This gearbox shaft drives the head sprocket of a bucket elevator at 44.5 rpm, in cement dust, with up to 9,000 Nm in either direction. From the middle of the box, with the sprocket on the minus side, its hub has a DIN 5480 spline for a W95 × 3 × 30 shaft, runs from −277 to −195 mm and is held by an M20 screw; a 115 × 140 × 12 mm lip seal sits from −157 to −145 mm and must come off over the hub end; taper roller bearings 120 × 180 × 38 mm have their cone backs at ±92 mm. A 320 mm wheel with a 125 mm bore and a 32 × 18 × 80 mm key sits from −8 to 82 mm, a loose spacer follows, and a cover closes that end at 146 mm; we need 300 a year.

This shaft has no gear teeth of its own, so it needs strength right through more than a carburised skin. I turn it from 42CrMo4 bar and mill the spline. At the spline root, 88 mm across, 16 × 9,000,000 / (π × 88³) = 67 N/mm².

From the hub end the shaft rises from the spline to a 115 mm seal track and a 120 mm bearing seat. The seal thus clears the spline, and the bearing clears the track. The track is induction hardened against dust under the lip, and a 20° taper leads the lip on. Between spline and track, 27 mm lets the cutter run out.

A 134 mm collar locates the bearing on one side and the wheel on the other.

The wheel seat has 0.09 mm of interference, about 61 N/mm² of pressure. It holds 0.12 × 61 × π × 125² × 83 / 2 = 15,000 Nm, less 8 % for the keyway, so the key is a reserve.

CAD program (build123d, mm):

```python
"""Output shaft."""

import math
from collections import namedtuple
from build123d import *

Bearing = namedtuple("Bearing", "name bore outside width cup angle rollers")
Cover = namedtuple("Cover", "x bearing radius screw circle screws start left right")
Key = namedtuple("Key", "width height length shaft hub")
Holes = namedtuple("Holes", "places along drill depth tap tap_depth face reamed", defaults=(0, 0, None, False))
FIRST_X = 132
SECOND_X = FIRST_X + 160
OUTPUT_X = SECOND_X + 200
OUTPUT_BEARING = Bearing("32024", 120, 180, 38, 29, 17, 29)
CONE_Y = 92  # backs of the cones
OUTPUT = Cover(OUTPUT_X, OUTPUT_BEARING, 131, 12, 230, 6, 30, 111, 131)
TAP_DRILL = {6: 5, 8: 6.8, 10: 8.5, 12: 10.2, 14: 12, 20: 17.5}
OUTPUT_SEAL = (115, 140, 12)
PRESSURE_ANGLE = 20
BACKLASH = 0.16
FINAL_FACE = 90
FINAL_Y = 37
HUB_Y = 82
BEVEL_SEAT, SECOND_SEAT, OUTPUT_SEAT = 55, 70, 125
BEVEL_FIT, WHEEL_FIT = 0.07, 0.09  # interference in the hubs, which carries the rated torque without the keys
CONE_FIT = 0.02
KEY_FIT = 0.03
HUB_LEAD, SEAL_LEAD = (0.5, 3), (2.75, 7.5)  # height and length of the tapers that lead a wheel onto its seat, and the output seal onto its track
SPLINE_D, SPLINE_MODULE, SPLINE_TEETH, SPLINE_L = 95, 3, 30, 82  # DIN 5480 W95 x 3 x 30
COLLAR_Y, OUTPUT_END = -168, -277
OUTPUT_KEY = Key(32, 18, 80, 11, 7.4)
KEY_CORNER = 0.5


def outline(*corners):
    """A face through (u, v) corners; a third number is that corner's radius."""
    face = Face(Wire.make_polygon([c[:2] for c in corners]))
    for u, v, *radius in corners:
        if radius:
            face = face.fillet_2d(radius[0], face.vertices().sort_by_distance((u, v, 0))[:1])
    return face if face.normal_at().Z > 0 else -face


def turned(corners):
    """The solid that (radius, z) corners sweep about z."""
    return Solid.revolve(Plane.XZ * outline(*corners), 360, Axis.Z)


def bore_of(holes):
    """What each of the holes takes away: its mouth is at its place and it runs in the direction `along`. A thread is drawn at its major diameter."""
    r, thread = holes.drill / 2, holes.tap / 2
    point = 0 if holes.reamed else r * math.tan(math.radians(31))  # reamed holes are drawn flat at the end
    wall = [(thread, 0), (thread, holes.tap_depth), (r, holes.tap_depth)] if holes.tap else [(r, 0)]
    if holes.face:
        wall = [(holes.face[0] / 2, 0), (holes.face[0] / 2, holes.face[1]), (wall[0][0], holes.face[1]), *wall[1:]]
    hole = turned([(0, 0), *wall, (r, holes.depth), (0, holes.depth + point)])
    return [Plane(place, z_dir=holes.along) * hole for place in holes.places]


def tapped(places, along, size, depth):
    return Holes(places, along, TAP_DRILL[size], depth + 5, size, depth)


def cup_back(cover):
    return CONE_Y + cover.bearing.width


def tooth_gap(radius, width, depth, height, corner, pressure=PRESSURE_ANGLE, helix=0):
    """(radius, angle) along one side of the gap that a rack's tooth generates, from the root up. The tooth is `width`
    wide at the pitch line, reaches `depth` below it and `height` above it, and has its tip rounded by `corner`."""
    alpha, stretch = math.radians(pressure), 1 / math.cos(math.radians(helix))
    u, v = width / 2 + (corner - depth) * math.tan(alpha) - corner / math.cos(alpha), corner - depth
    rack = [(u + corner * math.cos(a), v - corner * math.sin(a), a) for a in (alpha + (math.pi / 2 - alpha) * f for f in (1, 0.5, 0.25, 0.1))]
    low = v - corner * math.sin(alpha)
    rack += [(width / 2 + h * math.tan(alpha), h, alpha) for h in (low + (height - low) * k / 7 for k in range(8))]
    side = []
    for across, h, normal in rack:
        contact = -h / math.tan(normal) / stretch  # where the normal passes through the pitch point
        side.append((math.hypot(contact, radius + h), math.atan2(contact, radius + h) + (across * stretch - contact) / radius))
    return side


def gap_wire(side, place):
    """The closed outline of a gap; place(radius, angle) gives each point."""
    left, right = [place(r, -a) for r, a in side], [place(r, a) for r, a in side]
    return Wire([Edge.make_spline(left), Edge.make_line(left[-1], right[-1]), Edge.make_spline(right[::-1]), Edge.make_line(right[0], left[0])])


def spline_gap():
    """One side of a DIN 5480 gap, with its 30 degree flank."""
    radius = SPLINE_MODULE * SPLINE_TEETH / 2
    shift = (SPLINE_D - 1.1 * SPLINE_MODULE) / 2 - radius
    gap = SPLINE_MODULE * math.pi / 2 - 2 * shift * math.tan(math.radians(30)) + BACKLASH / 2
    return tooth_gap(radius, gap, 0.6 * SPLINE_MODULE - shift, 0.7 * SPLINE_MODULE + shift, 0.16 * SPLINE_MODULE, 30)


def spline_gaps():
    """They run out in the cutter's curve."""
    section = Face(gap_wire(spline_gap(), lambda r, a: (r * math.cos(a), r * math.sin(a), OUTPUT_END + SPLINE_L)))
    one = Solid.extrude(section, (0, 0, -SPLINE_L - 1)) + Solid.revolve(section, 30, Axis((SPLINE_D / 2 + 27, 0, OUTPUT_END + SPLINE_L), (0, 1, 0)))
    return [Rot(0, 0, 360 * k / SPLINE_TEETH) * one for k in range(SPLINE_TEETH)]


LEADS = {OUTPUT_SEAL[0]: SEAL_LEAD, BEVEL_SEAT + BEVEL_FIT: HUB_LEAD, SECOND_SEAT + WHEEL_FIT: HUB_LEAD, OUTPUT_SEAT + WHEEL_FIT: HUB_LEAD}


def stepped(start, steps):
    """The section of a shaft along z from its (diameter, end) steps: edges chamfered, shoulders rounded."""
    corners, z0 = [(0, start)], start
    for k, (d, z1) in enumerate(steps):
        before, after = steps[k - 1][0] if k else 0, steps[k + 1][0] if k + 1 < len(steps) else 0
        for other, z, way in ((before, z0, 1), (after, z1, -1)):
            high, long = LEADS.get(d, (1.5, 1.5) if d - other > 14 else (0.5, 0.5))
            corners += [(d / 2, z, min(1, (other - d) / 6))] if other > d else [(d / 2 - high, z), (d / 2, z + way * long)][::way]
        z0 = z1
    return corners + [(0, z0)]


def key_place(key, diameter, middle):
    """The floor of a keyway on the +x side of a shaft."""
    return Location(Plane((diameter / 2 - key.shaft, 0, middle), x_dir=(0, 0, 1), z_dir=(1, 0, 0)))


def keyway_of(key, place):
    with BuildPart() as keyway:
        with BuildSketch():
            SlotOverall(key.length, key.width - KEY_FIT)
        extrude(amount=key.height)
        fillet(keyway.edges().group_by(Axis.Z)[0], KEY_CORNER)
    return place * keyway.part


OUTPUT_STEPS = [(SPLINE_D - 0.2 * SPLINE_MODULE, COLLAR_Y), (OUTPUT_SEAL[0], -cup_back(OUTPUT) - 2), (OUTPUT_BEARING.bore + CONE_FIT, -CONE_Y),
                (134, FINAL_Y - FINAL_FACE / 2), (OUTPUT_SEAT + WHEEL_FIT, HUB_Y - 2), (OUTPUT_BEARING.bore + CONE_FIT, cup_back(OUTPUT) + 2)]
OUTPUT_KEYWAY = key_place(OUTPUT_KEY, OUTPUT_SEAT, FINAL_Y - 1)
OUTPUT_HOLE = tapped([(0, 0, OUTPUT_END)], (0, 0, 1), 20, 42)
OUTPUT_CENTRE = 26


def centre_seat(size):
    return turned([(0, 0), (size / 2, 0), (0, size / 2 / math.tan(math.radians(30)))])


def end_hole(hole, centre):
    return Pos(*hole.places) * centre_seat(centre) + bore_of(hole)


corners = stepped(OUTPUT_END, OUTPUT_STEPS)
gaps = spline_gaps()
key = OUTPUT_KEY
place = OUTPUT_KEYWAY
holes = [end_hole(OUTPUT_HOLE, OUTPUT_CENTRE)]

with BuildPart() as body:
    add(turned(corners))
    add([*gaps, *holes], mode=Mode.SUBTRACT)
    add(keyway_of(key, place), mode=Mode.SUBTRACT)

result = body.part
```
